Three arms reach forward from a fast horizontal beam, each with a gripping head 340 mm out. This part fixes one arm to the beam. Datum: the arm's axis.

- Behind it is the beam's flat front face, from 16 mm below to 24 mm above the axis, with a T-slot for M5 nuts at +4 mm. The slot runs horizontally.
- A cable tray passes 20 mm above the axis.
- In front is the arm's square-cut end, 19.05 mm wide and 25.4 mm high, with two M5 threads at ±6.5 mm on its vertical centre line.
- An emergency stop twists the joint about the vertical with 43 N m.
- The arm's place along the beam must stay adjustable.
- It travels with the beam, so weight counts. 180 a year.

The arm's screws and the slot's screws run in opposite directions, so a simple plate between them is enough. It is laser cut from 7.94 mm aluminium 6061-T6, drilled and left bare. Aluminium suits a part that starts and stops with the beam.

Two countersunk M5 screws enter the arm from behind. Their heads lie flush, so the plate sits flat on the beam. Two more M5 screws, 35 mm apart, go into the slot nuts and can be loosened to slide the arm along.

The plate is 50 mm wide. Under 43 N m it pivots on one edge, and the far slot screw takes about 1 kN. At the arm's screws, where two 5.5 mm holes leave 21 mm of the 32 mm height, that gives 1,000 × 17.5 / (21 × 7.94² / 6) = 79 MPa before the countersinks, well below yield. The upper edge is 18 mm above the axis, which clears the tray by 2 mm.

CAD program (CadQuery, mm):

```python
"""Arm foot."""

import cadquery as cq

P8 = 7.94
CLEAR = {3: 3.4, 4: 4.5, 5: 5.5, 6: 6.6, 8: 9, 10: 11}


def grid(us, vs):
    return [(u, v) for u in us for v in vs]


def pair(half):
    return (-half, half)


BEAM_Z = 1220
ARM_Z = 1216
FOOT_W, FOOT_H, FOOT_Z = 50, 32, 2
FOOT_SCREWS = grid(pair(17.5), [BEAM_Z - ARM_Z])  # (x, z)
ARM_SCREWS = grid(pair(6.5), [0])  # (z, x)


def sunk(body, m):
    """For ISO 10642 heads."""
    return body.cskHole(CLEAR[m], 2 * 1.12 * m, 90)


part = (
    cq.Workplane("XZ")
    .center(0, FOOT_Z)
    .rect(FOOT_W, FOOT_H)
    .extrude(P8)
    .edges("|Y")
    .fillet(3)
    .copyWorkplane(cq.Workplane("XZ", origin=(0, -P8, 0)))
    .pushPoints(FOOT_SCREWS)
    .hole(CLEAR[5])
)
part = sunk(part.copyWorkplane(cq.Workplane("ZX")).pushPoints(ARM_SCREWS), 5)

result = part
```
